- Holds a gas monitor on the side of a robot's wrist sleeve, where it samples the air beside the gripper.
- Datum: the wrist's pitch axis for x, the sleeve's centre line for height, its flat side face for distance.
- The side face has M5 threads at x = 170 and 340 mm, 37 mm up.
- Monitor: 1.1 kg, 54 mm wide, x from 149 to 362, height from -29 to 70. Its middle is 34 mm from the face. Two M5 threads in its bottom, at x = 190 and 320.
- A guard plate goes on the far side, with M3 screws at x = 157, 202 and 317, 17 mm up.
- The wrist pitches through 210 degrees and gets knocked: allow 110 N in any direction.
- Wet and dusty. Ten a year.

The monitor is screwed from below, the sleeve from the side, and the guard sits opposite. A U-shaped tray offers all three faces in one piece. It is cut by laser from 3.04 mm 5052-H32, which bends well to an inside radius of 3 mm, then tapped and painted.

The U is 62 mm wide inside, so the monitor has 4 mm free on each side. The button heads of the sleeve's screws are 2.8 mm high and fit in that gap.

The leg on the sleeve is 78 mm high, to reach the threads at 37 mm with 9 mm to spare. The outer leg needs only 58 mm for the guard's screws. The top stays open, so the monitor goes in from above.

A sideways knock of 110 N at the monitor's middle, 51 mm above the tray's floor, bends the 216 mm long corner with 5.6 N m, or 17 MPa.

The part in build123d (millimetres):

```python
"""Cradle. x and z are as in the brief; y runs from the sleeve's centre line, so the side face that carries the cradle is at y = -50.8."""

import math
from itertools import product as combine
from build123d import *

X, Y, Z = Vector(1, 0, 0), Vector(0, 1, 0), Vector(0, 0, 1)
plate_3 = 3.04
plate_5 = 4.76
clearance = {3: 3.4, 4: 4.5, 5: 5.5, 6: 6.6, 8: 9, 10: 11, 12: 13.5, 14: 15.5}


def grid(xs, ys, zs):
    """Points at every combination of the given coordinates."""
    return list(combine(*(v if isinstance(v, (list, tuple)) else [v] for v in (xs, ys, zs))))


def moved(points, way, by):
    return [tuple(Vector(p) + way * by) for p in points]


box_side = 101.6
cradle_x, cradle_floor, cradle_y = (146, 362), -32, -119
cradle_section = [(cradle_y, 26), (cradle_y, cradle_floor), (-box_side / 2, cradle_floor), (-box_side / 2, 46)]
cradle_screws, meter_screws = grid([170, 340], -box_side / 2 - plate_3, 37), grid([190, 320], (cradle_y - box_side / 2) / 2, cradle_floor)
guard_screws = grid([157, 202, 317], cradle_y - plate_5, 17)


def drilled(points, way):
    """Places on a face that looks along way."""
    return Locations(*(Plane(tuple(p), z_dir=way) for p in points))


def holes(points, way, d, depth):
    with drilled(points, way):
        Cylinder(d / 2, depth, align=(Align.CENTER, Align.CENTER, Align.MAX), mode=Mode.SUBTRACT)


def outline(corners):
    """A face through corners (u, v) or (u, v, radius)."""
    face = Face(Wire.make_polygon([p[:2] for p in corners]))
    for u, v, radius in (p for p in corners if len(p) > 2):
        face = face.fillet_2d(radius, [min(face.vertices(), key=lambda w: math.dist((w.X, w.Y), (u, v)))])
    return face if face.normal_at().Z > 0 else -face


def sheet_section(line, thickness, radius):
    """The section of a bent sheet that lies to the left of line."""
    ways = [(Vector(b) - Vector(a)).normalized() for a, b in zip(line, line[1:])]
    under, over = [], []
    for k, point in enumerate(line):
        a, b = ways[max(k - 1, 0)], ways[min(k, len(ways) - 1)]
        top = Vector(point) + Z.cross(a + b) * thickness / (1 + a.dot(b))
        radii = [(radius + thickness,), (radius,)][::1 if a.cross(b).Z > 0 else -1] if 0 < k < len(ways) else [(), ()]
        under.append((*point, *radii[0]))
        over.append((top.X, top.Y, *radii[1]))
    return outline(under + over[::-1])


with BuildPart() as cradle:
    extrude(Plane.YZ.offset(cradle_x[0]) * sheet_section(cradle_section, plate_3, plate_3), cradle_x[1] - cradle_x[0], dir=X)
    holes(cradle_screws, -Y, clearance[5], plate_3)
    holes(meter_screws, -Z, clearance[5], plate_3)
    holes(moved(guard_screws, Y, plate_5), -Y, 3, plate_3)

result = cradle.part
```
